An ROV thruster's motor housing is closed at its rear by this cap, through which the cable enters. With the housing's end face as zero, the housing is 48 mm across, has a 36 mm bore and three M3 threads on a 42 mm circle, and its speed controller ends 11.8 mm inside. An 8 mm cable arrives on the axis; its cores need room to spread to the controller, and no water may creep in along it. The sea presses with 30 bar, fresh or salt. The vehicles need 180 caps a year.

Everything here is round, so the cap is turned from aluminium 6061-T6 and anodised against the sea.

A spigot 35.95 mm across and 8 long centres it in the bore and stops 3.8 short of the controller. Its groove, 33 mm at the root, squeezes a 2 mm O-ring by a quarter. Pressure pushes the cap onto the housing, so three M3 screws through a 4 mm flange are enough.

The cable is potted in a cup 12 mm wide and 20 deep, which leaves 2 mm of resin round the jacket. The jacket ends 11 mm down in the resin, and beyond it the cores are bared and tinned solid, so no water creeps on inside the jacket or between the strands. An 8.5 mm hole in the cup's floor passes the cores. A 2 mm rubber dam on that floor, pierced for the cores, centres them and keeps the resin in while it sets. The floor's ledge is 2 mm thick; 30 bar on the resin gives 339 N, and 339/(π x 12 x 2) = 4.5 MPa of shear. Inside, a 20 mm recess lets the cores spread. Outside, a cone narrows to a 16 mm neck and keeps clear of the screw heads.

The part in CadQuery (millimetres):

```python
"""Tail cap. The housing's end face lies at z = 181, and +z points out of the housing, along the cable."""

import cadquery as cq

CLEAR = {2: 2.4, 3: 3.4, 4: 4.5, 5: 5.5, 6: 6.6, 8: 9, 20: 20.2}
GLAND_DEEP = 1.5
GLAND_WIDE = 2.7
LEAD = 0.5  # lead-in chamfer
CUP_D = 12
CUP_DEEP = 20
MOTOR_D = 48
TAIL_Z = 181
CHAMBER_D = 36
TAIL_T, TAIL_SPIGOT, TAIL_PCD, TAIL_CONE_D, NECK_D, NECK_Z, CABLE_BORE = 4, 8, 42, 33, 16, 203, 8.5


def turned(points):
    """(diameter, z) corners revolved about Z."""
    return (
        cq.Workplane("XZ")
        .polyline([(d / 2, z) for d, z in points])
        .close()
        .revolve(360, (0, 0, 0), (0, 1, 0))
    )


def groove(inner, outer, a, b):
    """The cutter of a groove about Z between two diameters, from a to b."""
    return turned([(inner, a), (outer, a), (outer, b), (inner, b)])


def seal_groove(root, z):
    """The cutter of the groove of a radial O-ring, with its middle at z."""
    return groove(root, root + 10, z - GLAND_WIDE / 2, z + GLAND_WIDE / 2)


TAIL_RING = (CHAMBER_D - 2 * GLAND_DEEP, TAIL_Z - 4)
TAIL_PILOT, TAIL_FACE = CHAMBER_D - 0.05, TAIL_Z - TAIL_SPIGOT
TAIL_FRONT = [(TAIL_PILOT - 2 * LEAD, TAIL_FACE), (TAIL_PILOT, TAIL_FACE + LEAD), (TAIL_PILOT, TAIL_Z), (MOTOR_D - 2 * LEAD, TAIL_Z),
              (MOTOR_D, TAIL_Z + LEAD), (MOTOR_D, TAIL_Z + TAIL_T)]
TAIL_REAR = [(TAIL_CONE_D, TAIL_Z + TAIL_T), (TAIL_CONE_D, TAIL_Z + 7), (NECK_D, TAIL_Z + 13), (NECK_D, NECK_Z - 1), (NECK_D - 2, NECK_Z)]
TAIL_RECESS = (20, TAIL_Z)  # room for the cable's cores

cup = cq.Workplane("XY", origin=(0, 0, NECK_Z)).circle(CUP_D / 2).extrude(-CUP_DEEP)
screws = (
    cq.Workplane("XY", origin=(0, 0, TAIL_Z + TAIL_T))
    .polarArray(TAIL_PCD / 2, 0, 360, 3)
    .circle(CLEAR[3] / 2)
    .extrude(-TAIL_T)
)

cap = (
    turned(TAIL_FRONT + TAIL_REAR
           + [(CABLE_BORE, NECK_Z), (CABLE_BORE, TAIL_RECESS[1]), TAIL_RECESS, (TAIL_RECESS[0], TAIL_FACE)])
    .cut(cup)
    .cut(seal_groove(*TAIL_RING))
    .cut(screws)
)

result = cap
```
